- Catches crumbs under a toaster's heating chamber and slides out sideways for emptying.
- Datum: toaster centre, z = 0 at the tray's underside, y towards the door.
- Crumbs fall through openings within x ±61 and y ±37. The plate that holds them is 9 mm up.
- It slides on rails at x ±40. Side guides have inner faces at x ±64.5 and end squarely at y -23. A stop stands at y -50.
- A moulded door piece carries it: two 3 mm pegs at (±18, 66), rising from z = 0.
- It must click home and come out at a pull of 2 to 4 N.
- Radiant heat, hot crumbs, washing up.
- 120,000 a year.

Heat and washing call for stainless steel. Grade 430, 0.5 mm thick, comes complete from one progressive die.

The pan is 128 mm wide, which leaves 0.5 mm to each guide, and reaches from the stop to y 60. Three rims, 6.5 mm high, keep the crumbs in and pass under the plate. A tongue 50 mm wide goes on towards the door, with two 3.2 mm holes for its pegs.

The click needs no extra spring. Each side rim is slit to free a leaf 3.3 mm high, whose bent nose drops behind the guide's end. The leaf is 28 mm long to the nose, so it gives 0.9 N/mm. The nose reaches 1.1 mm behind the guide, but only the first 0.66 mm of bending is over its 55° flank; the rest is over its round, which resists less. On two leaves that makes 2.1 to 3.6 N for friction of 0.1 to 0.3, within the 2 to 4 N asked for. That is why the slits end at y 4: with slits to y 11, a leaf 35 mm long would give 0.47 N/mm and a pull of only 1.1 to 1.9 N.

CAD program (FreeCAD, mm):

```python
"""Crumb tray."""

from math import cos, radians, tan

import FreeCAD as App
import Part
from FreeCAD import Vector

TRAY_X = 64
TRAY_H = 6.5
TRAY_FRONT = -50
TRAY_BACK = 60
TRAY_T = 0.5
TRAY_PEGS = [(-18, 66), (18, 66)]
GUIDE_Y = 23
LEAF_ROOT, LEAF_Z, LEAF_SLIT, LEAF_OUT, LEAF_FLANK = 4, 3.2, 0.7, 2, 55  # the tray's two detent springs
PEG_D = 3


def strip(points, normal, t):
    """Section of bent sheet along its middle line; the inside radius is one thickness."""
    points = [Vector(*p) for p in points]
    dirs = [(b - a).normalize() for a, b in zip(points, points[1:])]
    trims = [0] + [1.5 * t * tan(a.getAngle(b) / 2) for a, b in zip(dirs, dirs[1:])] + [0]
    centres = [
        p + (b - a).normalize() * (1.5 * t / cos(a.getAngle(b) / 2))
        for p, a, b in zip(points[1:], dirs, dirs[1:])
    ]
    left, right = [], []
    for i, d in enumerate(dirs):
        offset = normal.cross(d) * (t / 2)
        for p in (points[i] + d * trims[i], points[i + 1] - d * trims[i + 1]):
            left.append(p + offset)
            right.append(p - offset)

    # up one side of the sheet and back down the other, flat at both ends
    right.reverse()
    section = []
    for side, bends, other in ((left, centres, right), (right, centres[::-1], left)):
        section.append(Part.LineSegment(side[0], side[1]))
        for start, end, far, centre in zip(side[1::2], side[2::2], side[3::2], bends):
            out = ((start + end) * 0.5 - centre).normalize()
            middle = centre + out * (start - centre).Length
            section.append(Part.Arc(start, middle, end))
            section.append(Part.LineSegment(end, far))
        section.append(Part.LineSegment(side[-1], other[0]))
    return Part.Face(Part.Wire([curve.toShape() for curve in section]))


t, half = TRAY_T, TRAY_T / 2
nose, bend = -GUIDE_Y - LEAF_OUT / tan(radians(LEAF_FLANK)), 1.5 * t * tan(radians(LEAF_FLANK / 2)) - GUIDE_Y

tray = strip(
    [
        (half - TRAY_X, TRAY_BACK, TRAY_H),
        (half - TRAY_X, TRAY_BACK, half),
        (TRAY_X - half, TRAY_BACK, half),
        (TRAY_X - half, TRAY_BACK, TRAY_H),
    ],
    Vector(0, 1, 0),
    t,
).extrude(Vector(0, TRAY_FRONT + 2 * t - TRAY_BACK, 0))
front_x = TRAY_X - 4 * t
front = strip(
    [(-front_x, TRAY_FRONT + half, TRAY_H), (-front_x, TRAY_FRONT + half, half), (-front_x, 0, half)],
    Vector(1, 0, 0),
    t,
).extrude(Vector(2 * front_x, 0, 0))

# each side is slit into a leaf whose nose clicks behind the guide's end
corner = Vector(-TRAY_X, nose - 5, LEAF_Z - LEAF_SLIT)
slit = Part.makeBox(2 * TRAY_X, LEAF_ROOT - nose + 5, LEAF_SLIT, corner)
gap = Part.makeBox(2 * TRAY_X, bend - nose + 5, TRAY_H, corner)
leaf_x = TRAY_X - half
leaf = strip(
    [
        (leaf_x, LEAF_ROOT, LEAF_Z),
        (leaf_x, -GUIDE_Y, LEAF_Z),
        (leaf_x + LEAF_OUT, nose, LEAF_Z),
        (leaf_x, nose - LEAF_OUT, LEAF_Z),
    ],
    Vector(0, 0, 1),
    t,
).extrude(Vector(0, 0, TRAY_H - LEAF_Z))

tab = Part.makeBox(50, 21, t, Vector(-25, TRAY_BACK - 10.5, 0))
tab = tab.makeFillet(4, [e for e in tab.Edges if abs(e.tangentAt(e.FirstParameter).z) > 0.9])
for x, y in TRAY_PEGS:
    tab = tab.cut(Part.makeCylinder(PEG_D / 2 + 0.1, t, Vector(x, y, 0)))

result = (
    tray.fuse(front)
    .cut(slit)
    .cut(gap)
    .fuse(leaf)
    .fuse(leaf.mirror(Vector(0, 0, 0), Vector(1, 0, 0)))
    .fuse(tab)
    .removeSplitter()
)
Part.show(result)
```
